- Connects the earth contact of a power connector to its metal shell, for the life of the motor and under vibration.
- Datum: back face of the plastic insert, on the connector axis; z runs toward the plug.
- Earth contact: on the axis, shank 2.4 mm. Its 3 mm collar leaves 0.5 mm between itself and the insert.
- Shell: bore 17.5 mm, ending at z = −7. The insert's skirt, 15 mm inside, has a slit 3.2 mm wide toward −y.
- Live neighbours: two 2 mm collars at (±3.4, −5.5). Keep at least 1 mm away.
- The shell is pushed over insert and contact along z, so the connection must make itself.
- 10,000 a year.

The connection has to close as the parts slide together, so it is a spring finger. An eye, 4.6 mm wide with a 2.45 mm hole, sits on the contact's shank, caught under the collar and soldered there. The 0.5 mm strip fills the gap exactly.

From the eye a leg 2.4 mm wide runs out through the slit, 1.2 mm clear of the live collars. It then bends back along the shell. Its knee would stand 0.4 mm beyond the bore if free, and its end turns inward so that it slides in without catching.

Flat and leg bend together. With E = 110 GPa and a section of 2.4 × 0.5 mm, 0.4 mm of deflection gives about 4 N. The stress is 4.2 × 5.75/0.1 = 240 MPa, well within hard phosphor bronze. That alloy also conducts and solders well. The piece is blanked from strip and formed on a multi-slide, then tinned.

The model, in CadQuery:

```python
"""Earthing spring. Caught under the earth contact's collar and soldered to it; its knee presses on the shell's bore."""

import cadquery as cq

SHELL_BORE = 20  # the wider bore at the shell's mouth, not the 17.5 that the knee presses on; here it only makes the blank long and high enough
THICK_PIN = (2, 3, 2.4, 1.2)
BOND_T, BOND_W, BOND_EYE, BOND_R = 0.5, 2.4, 4.6, 1  # earthing spring
BOND_PATH = [(BOND_EYE / 2, -BOND_T / 2), (-7.2, -BOND_T / 2), (-8.9, -6), (-7.7, -8.2)]  # as (y, z); its knee is drawn 0.4 into the shell


def strip(path, thickness, radius, width):
    """A bent strip, from its centre line and its inner radius; all its bends turn left."""
    points = [cq.Vector(*p) for p in path]
    directions = [(b - a).normalized() for a, b in zip(points, points[1:])]
    normals = [cq.Vector(-d.y, d.x) for d in directions]
    normals = [normals[0], *normals, normals[-1]]
    offsets = [(m + n) * (thickness / 2 / (1 + m.dot(n))) for m, n in zip(normals, normals[1:])]
    inner = [p + o for p, o in zip(points, offsets)]
    outer = [p - o for p, o in zip(points, offsets)]

    body = cq.Workplane("YZ").polyline(inner + outer[::-1]).close().extrude(width / 2, both=True)
    for corners, r in ((inner, radius), (outer, radius + thickness)):
        for corner in corners[1:-1]:
            body = body.edges(cq.selectors.NearestToPointSelector((0, corner.x, corner.y))).fillet(r)
    return body


def earthing_blank(length, height):
    """An eye for the earth contact, and a leg toward -y."""
    eye = cq.Workplane("XY").circle(BOND_EYE / 2).extrude(height, both=True)
    leg = cq.Workplane("XY").center(0, -length / 2).rect(BOND_W, length).extrude(height, both=True)
    hole = cq.Workplane("XY").circle((THICK_PIN[2] + 0.05) / 2).extrude(height, both=True)
    return eye.union(leg).cut(hole)


result = strip(BOND_PATH, BOND_T, BOND_R, 2 * BOND_EYE).intersect(earthing_blank(SHELL_BORE, SHELL_BORE))
```
